A coloured ring forms each ear of a toy robot and has to withstand the pull test of EN 71-1, since a loose ear would be a hazard. With the ear's centre on the head's flat seat as datum (z outward, x up), the head's two halves meet on the line y = 0 and leave a window between them, 12.3 mm high and 5.3 wide, through a 1.6 mm wall. A separate dome, 22 mm across, sits on top with a central stalk 2.9 mm thick and 4 mm long; at two ears a toy, that makes 400,000 a year.

The window is split by the head's seam, so the ear can be trapped instead of glued. Two hooks, 5 mm wide, stand in it and reach about 2 mm behind the wall above and below. They are set in place before the head closes, and then cannot come out whole. They keep 0.15 mm of play on the wall. Their strength in the pull test is still to be proved.

Hooks are undercuts, which would normally need slides. I leave two windows in the ring's top, through which the mould's steel reaches down to form them. The dome covers these windows.

The ring is 36.4 mm across and 6 high, with a 1.6 mm wall in coloured ABS. A 5.4 mm boss in the middle takes the dome's stalk. Three shallow panel lines, 0.6 mm wide, decorate the slope. The shape is the same for both sides of the head, so one mould makes both ears.

CAD program (FreeCAD, mm):

```python
"""Ear ring."""

import FreeCAD as App
import Part
from FreeCAD import Vector

WALL = 1.6
DRAFT = 0.0175  # 1 degree
SHUT_OFF = 0.06  # 3.4 degrees, on the edge of a window where the mould's halves shut on each other
STALK = 4
STALK_HOLE_D = 3.0
EAR_R = 18.2
EAR_H = 6
EAR_DOME_R = 11
EAR_HOOK_X, EAR_HOOK_W = 6, 5


def stud(d, z0, z1, draft=DRAFT):
    """A round along z that is d across at z0 and widens toward z1."""
    length = z1 - z0
    return Part.makeCone(d / 2, d / 2 + draft * length, length, Vector(0, 0, z0))


def post(xs, ys, z0, z1, draft=DRAFT):
    """A block along z that spans xs and ys at z0 and widens toward z1."""
    (x0, x1), (y0, y1), grow = sorted(xs), sorted(ys), draft * (z1 - z0)
    # a wedge widens along y, so it is stood up afterwards
    wedge = Part.makeWedge(x0, z0, -y1, -y1 - grow, x0 - grow, x1, z1, -y0, -y0 + grow, x1 + grow)
    return wedge.rotated(Vector(0, 0, 0), Vector(1, 0, 0), 90)


def turned(*profile):
    """A round piece about z from points (r, z); the points of a list lie on a curve."""
    runs = [p if isinstance(p, list) else [p] for p in profile]
    runs = [[Vector(r, 0, z) for r, z in run] for run in runs]
    edges = []
    for run, following in zip(runs, runs[1:] + runs[:1]):
        if len(run) > 1:
            curve = Part.BSplineCurve()
            curve.interpolate(Part.Arc(*run).discretize(Number=7))
            edges.append(curve.toShape())
        edges.append(Part.makeLine(run[-1], following[0]))
    return Part.Face(Part.Wire(edges)).revolve(Vector(0, 0, 0), Vector(0, 0, 1), 360)


def ear_form(depth):
    r, h = EAR_R - depth, EAR_H - depth
    return turned((0, -depth), (r, -depth), [(r, 0.8), ((r + EAR_DOME_R) / 2 + 0.3 - depth / 3, (h + 0.8) / 2 + 0.7), (EAR_DOME_R + 0.2 - depth / 2, h)], (0, h))


def ear_windows(floor):
    """Ways for the steel that forms the top of each hook."""
    return [post((hand * EAR_HOOK_X, hand * (EAR_HOOK_X + 2.6)), (-EAR_HOOK_W / 2 - 0.5, EAR_HOOK_W / 2 + 0.5), floor, 9, SHUT_OFF) for hand in (1, -1)]


ring = ear_form(0).cut(ear_form(WALL))

# three panel lines
core = ear_form(0.3).rotated(Vector(0, 0, 0), Vector(0, 0, 1), 180)  # keeps its seam clear of the lines
for angle in (0, 120, 240):
    line = Part.makeBox(12, 0.6, 20, Vector(EAR_DOME_R, -0.3, -10))
    line.rotate(Vector(0, 0, 0), Vector(0, 0, 1), angle)
    ring = ring.cut(line.cut(core))

hooks = [post((hand * (EAR_HOOK_X - 1.5), hand * (EAR_HOOK_X + 2)), (-EAR_HOOK_W / 2, EAR_HOOK_W / 2), -WALL - 1.5, EAR_H - 1) for hand in (1, -1)]
ring = ring.multiFuse([*hooks, stud(5.4, 1.5, EAR_H - 1)]).removeSplitter()
for way in [*ear_windows(-WALL - 0.15), stud(STALK_HOLE_D - 2 * DRAFT, EAR_H - STALK - 1, EAR_H + 1)]:
    ring = ring.cut(way)

result = ring
Part.show(result)
```
